- It passes a motor's drive to the bend axis of a robot wrist.
- All positions in mm from its rear end.
- 0 to 21.5: enters a drive shaft's 15 mm splined bore with six ribs.
- 27.5 to 34.5: ball bearing, 15 × 28.
- 69.5 to 76.5: lip seal on 15 mm.
- 77.5 to 88.5: roller bearing, 15 × 35.
- 113.5 to 125.5: meshes with a wheel of module 1.5, 105 teeth, at 93 mm centre distance.
- Other wheels, 160.5 mm across, turn on that wheel's axis at 94.5 to 106.5 and from 131.5 on.
- It goes in from the front, through a 35 mm bore.
- 20 N m peak, 6,800 rpm, reversing; the gear end runs in oil.
- 2,000 a year.

The centre distance leaves 19 teeth. Their 31.5 mm tip passes the 35 mm bore, so gear and shaft can be one piece and go in with the roller bearing already on.

The gear has to overhang, because the neighbouring wheel fills the space beside it. At 20 N m the tooth force is 1.5 kN, about 36 mm ahead of the roller bearing's middle. That bearing then sees 2.5 kN, and the 15 mm shaft at its front edge bends to 140 MPa. Ahead of it the shaft thickens to 19 mm, which gives the bearing a shoulder and still clears the neighbouring wheel by 3 mm.

The teeth are 13.5 mm wide, to cover the 12 mm wheel with some play, and stop 5.5 mm short of the next one. A circlip behind the ball bearing holds the shaft in.

It is turned, fluted and hobbed from 16MnCr5. The teeth and the seal's track are case-hardened, since the lip runs at 5.3 m/s and needs about 55 HRC under it. The spline and roller seats and the seal's track are ground last, the track without lead.

The part in build123d (millimetres):

```python
"""A5 pinion, for the wrist's bend axis.

It lies along z, which points forward, 93 mm to the side of the wrist's centre.
z = 0 is level with that centre, and the rear end is at z = -476.5.
"""

import math
from dataclasses import dataclass
from build123d import *

Z = Vector(0, 0, 1)


def polar(radius, angle):
    return radius * math.cos(math.radians(angle)), radius * math.sin(math.radians(angle))


def on(plane, points):
    return [plane.from_local_coords(p) for p in points]


def ring(plane, circle, count, start=None):
    """Points on a bolt circle; they straddle the plane's x unless start is given."""
    return on(plane, [polar(circle / 2, (180 / count if start is None else start) + 360 * k / count) for k in range(count)])


@dataclass
class Turned:
    """A turned piece from z = start: (diameter, up to z) outside and inside, with chamfered ends."""
    start: float
    outside: list
    inside: list = ()
    chamfer: float = 0.5

    @property
    def end(self):
        return self.outside[-1][1]


@dataclass
class Teeth:
    module: float
    count: int
    start: float
    end: float
    shift: float = 0

    @property
    def tip(self):
        return self.module * (self.count + 2 + 2 * self.shift)


@dataclass(frozen=True)
class Cycloid:
    """The two stages inside a main reducer."""
    bearing_d: float
    pins: int
    pin_circle: float
    pin_d: float
    throw: float
    module: float
    sun: int
    planet: int
    shift: float
    cam_d: float
    post_d: float
    post_circle: float

    @property
    def crank_radius(self):
        return self.module * (self.sun + self.planet) / 2

    @property
    def ratio(self):
        return 1 + self.pins * self.planet / self.sun


FOREARM_LENGTH = 1200
BEARINGS = {"6902": (15, 28, 7), "6804": (20, 32, 7), "6008": (40, 68, 15), "6816": (80, 100, 10), "22210": (50, 90, 23),
            "NJ202": (15, 35, 11), "NKIA5902": (15, 28, 18)}
CIRCLIPS = {12: (1, 11.5, 1.1, 1.8), 15: (1, 14.3, 1.1, 2.2), 35: (1.5, 33, 1.6, 3.9), 40: (1.75, 37.5, 1.85, 4.4), 50: (2, 47, 2.15, 5.1),
            80: (2.5, 76.5, 2.65, 7.4)}  # DIN 471: thickness, groove, groove's width, ring's width
LIP_SEALS = {15: (26, 7), 25: (40, 7), 40: (62, 7), 50: (72, 8), 58: (80, 8), 60: (90, 8), 80: (100, 10)}  # DIN 3760
RING_FIT = 0.011  # a shaft in the inner ring of a small bearing
BACKLASH = 0.12
FLUTES = 6
FLUTE_R = 2.6
FLUTE_DEPTH = 1.4
A2_GEARS = Cycloid(300, 56, 284, 8, 1.6, 2, 12, 57, 0.4, 44, 64, 176)
A3_GEARS = Cycloid(246, 56, 232, 6, 1.3, 1.5, 12, 54, 0.4, 36, 52, 144)
MAIN_SPLINE = 20
MAIN_SPLINE_L = 22
SMALL_SPLINE = 15
SMALL_SPLINE_L = 22
TUBE_SPLINE = 35
A1_PINION_TEETH = Teeth(2.5, 17, 18, 40)
A1_PINION = Turned(-MAIN_SPLINE_L, [(MAIN_SPLINE, 0), (26, A1_PINION_TEETH.start), (A1_PINION_TEETH.tip, A1_PINION_TEETH.end)])
A2_PINION_TEETH = Teeth(A2_GEARS.module, A2_GEARS.sun, 10, 28, A2_GEARS.shift)
A2_PINION = Turned(-MAIN_SPLINE_L, [(MAIN_SPLINE, A2_PINION_TEETH.start), (A2_PINION_TEETH.tip, A2_PINION_TEETH.end)])
NOSE_FACE = 751
A3_PINION_TEETH = Teeth(A3_GEARS.module, A3_GEARS.sun, 205, 223, A3_GEARS.shift)
A3_SHAFT = Turned(-MAIN_SPLINE_L, [(MAIN_SPLINE, 176), (25, 190), (15, A3_PINION_TEETH.start), (A3_PINION_TEETH.tip, A3_PINION_TEETH.end)])
DRIVE_END = 745
ROOT_START = NOSE_FACE - FOREARM_LENGTH
ROOT_FLOOR = -388
PINION_ROOM, ROLLER_W = BEARINGS["NJ202"][1:]
ROLLER_SEAT = SMALL_SPLINE + RING_FIT
WHEEL_W, WHEEL_AT = 12, {"A4": -345, "A5": -363, "A6": -382}
WHEEL_TEETH = {axis: Teeth(1.5, 105, z, z + WHEEL_W) for axis, z in WHEEL_AT.items()}
PINION_TEETH = {axis: Teeth(1.5, 19, z - 1, z + WHEEL_W + 0.5) for axis, z in WHEEL_AT.items()}


def grooved(d, z):
    """The steps of a shaft up to a circlip that bears on a face at z, from below."""
    return [(d, z - CIRCLIPS[d][2]), (CIRCLIPS[d][1], z)]


TUBE_START, MITRE_BACK, MITRE_FRONT, BIG_MITRE_BACK, REAR_BEARING = -368, 28, 16, 40, -236
HUB_D, SMALL_BEARING_W = 19, BEARINGS["6902"][2]
INNER_SEAL = TUBE_START + SMALL_BEARING_W + LIP_SEALS[15][1] + 1
INNER_FRONT, INNER_D = -MITRE_BACK - BEARINGS["NKIA5902"][2], 22  # the needles lie next to the mitre gear, and the balls take its thrust
PINION_START = DRIVE_END + 0.5 - SMALL_SPLINE_L - FOREARM_LENGTH
PINIONS = {axis: Turned(PINION_START, [*grooved(15, ROOT_START), (15, ROOT_FLOOR - ROLLER_W), (ROLLER_SEAT, ROOT_FLOOR), (HUB_D, t.start), (t.tip, t.end)])
           for axis, t in PINION_TEETH.items()}
BEND_TUBE = Turned(TUBE_START, [*grooved(TUBE_SPLINE, WHEEL_AT["A5"]), (TUBE_SPLINE, WHEEL_TEETH["A5"].end), *grooved(40, REAR_BEARING), (40, -BIG_MITRE_BACK), (TUBE_SPLINE, -MITRE_BACK)],
                   [(28, TUBE_START + SMALL_BEARING_W), (LIP_SEALS[15][0], INNER_SEAL), (24, INNER_FRONT), (BEARINGS["NKIA5902"][1] - RING_FIT, -MITRE_BACK)], 0.3)
INNER_SHAFT = Turned(-386, [*grooved(15, WHEEL_AT["A6"]), (15, INNER_SEAL + 2), (INNER_D, INNER_FRONT - 2), (18, INNER_FRONT), (ROLLER_SEAT, -MITRE_FRONT)])
GEAR_FLOOR, GEAR_TOP, COVER_FACE = 72, 88, 92
CROSS_SHAFT = Turned(MITRE_FRONT, [(ROLLER_SEAT, MITRE_BACK + ROLLER_W), (18, GEAR_FLOOR - ROLLER_W), (ROLLER_SEAT, GEAR_TOP),
                                   (CIRCLIPS[15][1], GEAR_TOP + CIRCLIPS[15][2]), (ROLLER_SEAT, COVER_FACE)])


def outline(points, at=Plane.XY):
    """A face through points (x, y), or (x, y, radius) at a rounded corner."""
    face = Face(Wire.make_polygon([p[:2] for p in points]))
    for x, y, radius in (p for p in points if len(p) > 2):
        face = face.fillet_2d(radius, [face.vertices().sort_by_distance((x, y, 0))[0]])
    return at * (face if face.normal_at().Z > 0 else -face)


def flank(start, steps, chamfer):
    """Points (radius, z) along stepped diameters, chamfered at both ends."""
    points, z = [], start
    for d, to in steps:
        points, z = [*points, (d / 2, z), (d / 2, to)], to
    (r0, z0), (r1, z1) = points[0], points[-1]
    return [(r0 - chamfer, z0), (r0, z0 + abs(chamfer)), *points[1:-1], (r1, z1 - abs(chamfer)), (r1 - chamfer, z1)]


def half_section(sizes):
    inside = flank(sizes.start, sizes.inside, -sizes.chamfer) if sizes.inside else [(0, sizes.start), (0, sizes.end)]
    return outline(flank(sizes.start, sizes.outside, sizes.chamfer) + inside[::-1], Plane.XZ)


def tooth_angle(module, count, shift, radius):
    """Half the angle that an involute tooth of 20 degrees takes up at that radius."""
    pitch, pressure = module * count / 2, math.radians(20)
    involute = lambda r: math.tan(a := math.acos(min(1, pitch * math.cos(pressure) / r))) - a
    thick = module * (math.pi / 2 + 2 * shift * math.tan(pressure)) - BACKLASH
    return math.degrees(thick / (2 * pitch) + involute(pitch) - involute(radius))


def toothed(teeth):
    """The outline of a spur gear at its first face, with a tooth on +x."""
    tip = teeth.tip / 2 + 0.05
    root = teeth.tip / 2 - 2.25 * teeth.module
    foot = max(root + 0.1, teeth.module * teeth.count / 2 * math.cos(math.radians(20)))
    step, edges = 360 / teeth.count, []
    side = [(r, tooth_angle(teeth.module, teeth.count, teeth.shift, r)) for r in (root, foot, 0.55 * foot + 0.45 * tip, tip)]
    for k in range(teeth.count):
        up, down = ([polar(r, k * step + way * a) for r, a in side] for way in (-1, 1))
        edges += [Edge.make_line(*up[:2]), Edge.make_three_point_arc(*up[1:]), Edge.make_line(up[3], down[3]), Edge.make_three_point_arc(*down[:0:-1]),
                  Edge.make_line(down[1], down[0]), Edge.make_line(down[0], polar(root, (k + 1) * step - side[0][1]))]
    return Plane.XY.offset(teeth.start) * Face(Wire(edges))


def tooth_gaps(teeth):
    """What the hob takes from a blank."""
    rim = Wire.make_circle(teeth.tip / 2 + 1, Plane.XY.offset(teeth.start))
    return Solid.extrude(Face(rim, [toothed(teeth).outer_wire()]), Z * (teeth.end - teeth.start))


def flute_circle(d):
    return d + 2 * (FLUTE_R - FLUTE_DEPTH)


def flutes(d, start, end, play=0):
    return [Solid.make_cylinder(FLUTE_R - play / 2, end - start, Plane(p)) for p in ring(Plane.XY.offset(start), flute_circle(d), FLUTES)]


def splines(sizes):
    """Diameter, from and to of the fluted ends of a shaft; each runs out into the air at its from."""
    main = [(MAIN_SPLINE, -MAIN_SPLINE_L, 0)]
    table = [(A1_PINION, main), (A2_PINION, main), (A3_SHAFT, main),
             *[(pinion, [(SMALL_SPLINE, PINION_START, PINION_START + SMALL_SPLINE_L)]) for pinion in PINIONS.values()],
             (BEND_TUBE, [(TUBE_SPLINE, TUBE_START, WHEEL_TEETH["A5"].end), (TUBE_SPLINE, -MITRE_BACK, -BIG_MITRE_BACK)]),
             (INNER_SHAFT, [(SMALL_SPLINE, INNER_SHAFT.start, TUBE_START), (SMALL_SPLINE, -MITRE_FRONT, -MITRE_BACK)]),
             (CROSS_SHAFT, [(SMALL_SPLINE, MITRE_FRONT, MITRE_BACK), (SMALL_SPLINE, COVER_FACE, GEAR_FLOOR)])]
    return next(ends for shaft, ends in table if shaft is sizes)


sizes = PINIONS["A5"]
teeth = PINION_TEETH["A5"]

with BuildPart() as shaft:
    revolve(half_section(sizes), Axis.Z)
    for d, *span in splines(sizes):
        add(flutes(d, *sorted(span)), mode=Mode.SUBTRACT)
    if teeth:
        add(tooth_gaps(teeth), mode=Mode.SUBTRACT)

result = shaft.part
```
